This piece closes the space behind a motor's front bearing and stops flame along the turning shaft. Datum: the rear face of the bearing hub.
- Hub: 88 across, bore 62.01 H6 with a 1 mm lead-in, four M4 threads on a 79 circle at 45°.
- The bearing sits in that bore, 62 outside, its rear face 15.7 in front of the datum. It must be free to float 0.5 rearward. Its inner ring and shields lie within 54.
- Shaft: a ground land of 35.7 h5, from 14.7 in front to 13 behind the datum. A 42 collar starts at 15 behind.
- Shaft joint: 25 long at least, 0.1 to 0.4 gap on diameter. Hub joint: 12.5 long at least.
- 2,900 rpm; a worn bearing may let the shaft touch. 10 bar from behind.
- 600 a year.

If the shaft ever rubs, this piece must not spark, so it is brass C360, turned from bar.

The bore is 36 H7, which gives 0.30 to 0.34 on the 35.7 land. The spigot is 62 h6 and uses the bearing's own seat, so bearing and bore share one centre. Spigot and bore are cut in one chucking for the same reason.

The spigot reaches 15 into the hub. After its chamfer and the hub's lead-in, 13.5 of joint remains. It stops 0.7 short of the bearing, which leaves the float free. A 54 relief, 1 deep, means that only the outer ring could ever touch it.

Spigot and 4 mm rim alone give 19 of length. A 48 nose carries the bore to 13 behind the datum, so 26 counts between the broken edges, and the collar stays 2 clear. Pressure pushes the rim onto the hub, so the four M4 screws only hold it in place.

CAD program (CadQuery, mm):

```python
"""Bearing cap. z = 0 is the spigot's front end, 15 in front of the hub's rear face, and z points rearward.

HUB_Z and CAP_Z are stations on the motor's axis, measured rearward from its mounting face; the hub's rear face is at 46.
"""

import cadquery as cq

EDGE = 0.5  # broken edges
LEAD_IN = 1
CLEARANCE = {3: 3.4, 4: 4.5, 5: 5.5}
HUB_D, HUB_Z = 88, 46
FRONT_BEARING = (30, 62, 16)  # 6206, floating against a wave spring
CAP_Z, CAP_L, CAP_FLANGE_T, CAP_NOSE_D, CAP_RELIEF_D, CAP_RELIEF = 31, 28, 4, 48, 54, 1
CAP_SPIGOT_D = FRONT_BEARING[1]  # the bearing's own size, so that one seat centres both the shaft and the flame bore
FLAME_BORE = 36
CAP_SCREW_CIRCLE, CAP_SCREW_ANGLE = 79, 45

CAP_SPIGOT_L = HUB_Z - CAP_Z

# spigot, flange and nose
cap = (
    cq.Workplane("XY")
    .circle(CAP_SPIGOT_D / 2)
    .extrude(CAP_SPIGOT_L)
    .faces("<Z")
    .edges()
    .chamfer(EDGE)
    .faces(">Z")
    .workplane()
    .circle(HUB_D / 2)
    .extrude(CAP_FLANGE_T)
    .edges(cq.selectors.RadiusNthSelector(-1))
    .chamfer(EDGE)
    .faces(">Z")
    .workplane()
    .circle(CAP_NOSE_D / 2)
    .extrude(CAP_L - CAP_SPIGOT_L - CAP_FLANGE_T)
    .faces(">Z")
    .edges()
    .chamfer(LEAD_IN)
)

# flame bore, with the relief at its front end
cap = (
    cap.faces(">Z")
    .workplane()
    .hole(FLAME_BORE)
    .faces("<Z")
    .workplane()
    .circle(CAP_RELIEF_D / 2)
    .cutBlind(-CAP_RELIEF)
    .edges(cq.selectors.RadiusNthSelector(0))
    .chamfer(EDGE)
)

# screw holes
cap = (
    cap.faces(">Z")
    .workplane()
    .polarArray(CAP_SCREW_CIRCLE / 2, CAP_SCREW_ANGLE, 360, 4)
    .hole(CLEARANCE[4])
)

result = cap
```
